Background: a conveyor belt for steel chips is made of identical plates, hinged to each other on 8 mm rods.

Each plate must:
- span one pitch of 31.75 mm between rods, and mesh with the next identical plate;
- fill the width between two side walls, whose inner faces are 508.8 mm apart along its trailing 13 mm, and offer them a place to be welded on there;
- fold forward by 45 degrees at the tail wheels;
- let coolant through at the hinges, but hold chips coarser than 1.5 mm there;
- carry 21 N of chips, while the rods span between the side chains;
- survive a jam of 3,230 N, pulled from one rod. Plates that meet obstacles have a stiffener, which spreads this along the rod.

A year's need is 32,000, at 160 a belt.

At 32,000 a year a progressive die is justified, and it can notch and curl the hinges from the plate itself. The sheet is 1.5 mm S355.

The width is divided into 22 steps of 23.1. Eleven knuckles stand on each edge, offset so that the next slat meshes. Each is 22.6 wide, which leaves 0.5 between neighbours for coolant. They are curled through 300 degrees to a bore of 8.2. Notches end 4.5 from the rod's axis and leave about 0.5 to the neighbour's curl. With play, neither gap passes about 1.

In a jam each knuckle takes 3,230 / 11 = 294 N, acting 4.85 from the sheet's middle. The root then bends with 294 x 4.85 / (22.6 x 1.5² / 6) = 168 MPa. Twice that share still stays below 355, but would pass the 235 of plain mild steel.

A tab 8 long at each end reaches the side wall for welding, and holds the slat to the strip in the die.

The model, in CadQuery:

```python
"""Slat."""

import math

import cadquery as cq

THIN = 1.5
PITCH = 31.75
SLAT_W = 508
ROD_HOLE = 8.2
WING_PLAY = 0.4
KNUCKLES, KNUCKLE_GAP, CURL, NOTCH, WING_TAB = 22, 0.5, 300, 4.5, 8

bore, step = ROD_HOLE / 2, SLAT_W / KNUCKLES
outer = bore + THIN


def on_curl(radius, turn):
    """Point on the curl, turned clockwise from its lowest point."""
    angle = math.radians(-90 - turn)
    return radius * math.cos(angle), radius * math.sin(angle)


knuckle = (
    cq.Workplane("XZ")
    .moveTo(0, -bore)
    .lineTo(NOTCH, -bore)
    .lineTo(NOTCH, -outer)
    .lineTo(0, -outer)
    .threePointArc(on_curl(outer, CURL / 2), on_curl(outer, CURL))
    .lineTo(*on_curl(bore, CURL))
    .threePointArc(on_curl(bore, CURL / 2), (0, -bore))
    .close()
    .extrude((step - KNUCKLE_GAP) / 2, both=True)
)

slat = (
    cq.Workplane("XY", origin=(PITCH / 2, 0, -outer))
    .box(PITCH - 2 * NOTCH, SLAT_W - KNUCKLE_GAP, THIN, centered=(True, True, False))
)
# the side walls are welded to these tabs
slat = slat.union(
    cq.Workplane("XY", origin=(NOTCH + WING_TAB / 2, 0, -outer))
    .box(WING_TAB, SLAT_W + 2 * WING_PLAY, THIN, centered=(True, True, False))
)
for k in range(KNUCKLES):
    slat = slat.union(
        knuckle.rotate((0, 0, 0), (0, 0, 1), 180 * (k % 2))
        .translate((PITCH * (k % 2), (k + 0.5) * step - SLAT_W / 2, 0))
    )

result = slat
```
